Each end of a robot's main drive belt lies in a grooved anchor, and this piece presses it down there so that its teeth can't climb out. The belt is AT5, 30 mm wide, teeth down, with a smooth back. The anchor's grooved land is 50 x 50 mm with ten grooves. Taking the land's centre as datum, it has six M5 threads at -15, 0 and 15 mm along the belt and 19 mm to either side. The belt pulls with up to 1.9 kN, and the sloping tooth flanks turn about half of that into lift. Moving parts pass 28 mm above the belt's back. The piece is taken off whenever a belt is changed on site. Yearly need: 800.

Ten teeth share 1.9 kN, about 190 N each, but only while all of them stay seated. The clamp therefore covers the whole 50 x 50 mm land and has to stay flat between its two rows of screws.

I mill it from S235, 8 mm thick, and blacken it. With 0.9 kN of lift spread over the belt's width, the bending moment at mid-width is 450 x (19 - 7.5) = 5,200 N mm. On a section of 50 x 8² / 6 = 533 mm³ that is 10 MPa. The screws load the plate far more, since it bears on the belt alone and not on the anchor. At an M5 screw's usual 5.5 N m each pulls with about 5.5 kN, and 3 x 5,500 x (19 - 7.5) = 190,000 N mm makes 356 MPa, which bends S235 for good. So the screws must be tightened to 1 N m only, at every belt change too, and secured with medium-strength locking compound. At about 1 kN each they press with 6 kN against 0.9 kN of lift and put 65 MPa on the plate. Even with the lift's 10 MPa on top, it hardly bows.

The six 5.5 mm holes follow the anchor's threads. Their edges pass 1.25 mm outside the belt, so no cord is cut. The underside is plain because the belt's back is smooth. Plate and screw heads together stand 13 mm above the belt, well under the passing parts.

CAD program (build123d, mm):

```python
"""Z belt clamp."""

from build123d import *

RIGHT = (1, 0, 0)
BACK = (0, 1, 0)
UP = (0, 0, 1)
DOWN = (0, 0, -1)


def pair(half, middle=0):
    return (middle - half, middle + half)


def grid(xs, ys, zs):
    """Every point that the given values, or tuples of values, combine to."""
    xs, ys, zs = [v if isinstance(v, (tuple, list, range)) else (v,) for v in (xs, ys, zs)]
    return [(x, y, z) for x in xs for y in ys for z in zs]


CLEAR = {3: 3.4, 4: 4.5, 5: 5.5, 6: 6.6, 8: 9, 12: 13.5}
CLAMP_L = 50
CLAMP_T = 8
CLAMP_ROW = 19
Z_CLAMP_SCREWS = grid((-15, 0, 15), pair(CLAMP_ROW), CLAMP_T)


def outline(corners):
    """A polygon; a third value rounds that corner."""
    with BuildSketch() as sketch:
        Polygon(*[c[:2] for c in corners], align=None)
        for c in corners:
            if len(c) > 2 and c[2]:
                fillet(sketch.vertices().sort_by_distance((c[0], c[1], 0))[0], c[2])
    return sketch.sketch


def oblong(u, v, r=0):
    return [(u[0], v[0], r), (u[1], v[0], r), (u[1], v[1], r), (u[0], v[1], r)]


def prism(axis, span, profile, mode=Mode.ADD):
    """A sketch, or a list of corners in the other two coordinates, extruded along x, y or z."""
    plane, way = {"x": (Plane.YZ, RIGHT), "y": (Plane.XZ, BACK), "z": (Plane.XY, UP)}[axis]
    sketch = outline(profile) if isinstance(profile, list) else profile
    extrude(Pos(Vector(way) * min(span)) * (plane * sketch), abs(span[1] - span[0]), dir=way, mode=mode)


def facing(point, way, x=None):
    """The place at a point whose z axis lies along way."""
    return Plane(point, x_dir=x, z_dir=way).location


def post(points, way, d, length, mode=Mode.ADD):
    with Locations(*[facing(p, way) for p in points]):
        Cylinder(d / 2, length, align=(Align.CENTER, Align.CENTER, Align.MIN), mode=mode)


def drill(points, way, d, depth):
    post(points, way, d, depth, Mode.SUBTRACT)


with BuildPart() as p:
    prism("z", (0, CLAMP_T), oblong(pair(CLAMP_L / 2), pair(CLAMP_L / 2), 2))
    drill(Z_CLAMP_SCREWS, DOWN, CLEAR[5], CLAMP_T)

result = p.part
```
